A vise's moving jaw sits astride a slideway and must not lift when work is gripped high. Design the piece that hooks under the way on each side. Two go on each vise: 3,000 a year.

Take the jaw's underside as z=0 and the way's middle plane as y=0. The jaw's leg runs from y=28 to y=48 and is 130 mm long. It has three M5 tapped holes at y=38, 38 mm apart along the jaw, 13 mm deep. The way overhangs inward from y=28 to a web at y=18, and its underside is at z=+0.05. That gap is the allowed lift. With the jaw closed, the way's own casting lies 12 mm below it; other parts pass 16 mm below.

Lifting loads each side with up to 0.8 kN, mostly at one end. The piece slides with the jaw in oil and chips.

The gap is already set by the jaw and the way, so a plain flat strip does the job: bolted flush to the leg, its top face is the running face. I take bright-drawn C45 flat bar, 25 × 5 mm, sawn to 100 mm, drilled, ground on the top face and blackened. Drawn bar can be out of flat by some hundredths, too much for a 0.05 mm gap, so the top face is ground flat within 0.02 mm. The other faces stay as drawn. Grinding takes about 0.1 mm off the 5 mm. The gap stays the same, as the top face is also the seat on the leg, and the stress worked out below rises by only 4%, to about 131 MPa.

Across the jaw it runs from y=22 to y=47. That puts 6 mm under the way and leaves 4 mm to the web.

The load acts about 13 mm inside the screw line: 0.8 kN × 13 mm = 10.4 N·m. The end screw has 12 mm of strip on one side and half the 38 mm pitch on the other, 31 mm in all. If that carries it all, less the 11.2 mm countersink, the stress is near 126 MPa, still small for C45.

The three holes are countersunk for M5 screws, so the heads lie level with the underside and catch no chips. The strip is symmetrical end to end, so the same piece turned round fits the other side.

The part in FreeCAD (millimetres):

```python
"""Keeper, drawn upside down: z=0 is its underside in use, with the countersinks,
and the running face is at z=-5. y=0 is the strip's middle, 34.5 mm from the way's.
"""

import FreeCAD as App
import Part
from FreeCAD import Vector

clear_d = {5: 5.5, 6: 6.6, 10: 11, 12: 13.5}
keeper_l = 100
keeper_w = 25
keeper_t = 5
keeper_y = 34.5
keeper_pitch, keeper_screw_y, sunk_d = 38, 38, 11.2  # for ISO 10642 M5 screws

keeper = Part.makeBox(
    keeper_l, keeper_w, keeper_t, Vector(-keeper_l / 2, -keeper_w / 2, -keeper_t)
)

hole_r = clear_d[5] / 2
sunk_r = sunk_d / 2
sunk_h = sunk_r - hole_r  # 90 degree countersink
for x in (-keeper_pitch, 0, keeper_pitch):
    y = keeper_screw_y - keeper_y
    keeper = keeper.cut(Part.makeCylinder(hole_r, keeper_t, Vector(x, y, -keeper_t)))
    keeper = keeper.cut(Part.makeCone(hole_r, sunk_r, sunk_h, Vector(x, y, -sunk_h)))

result = keeper
Part.show(result)
```
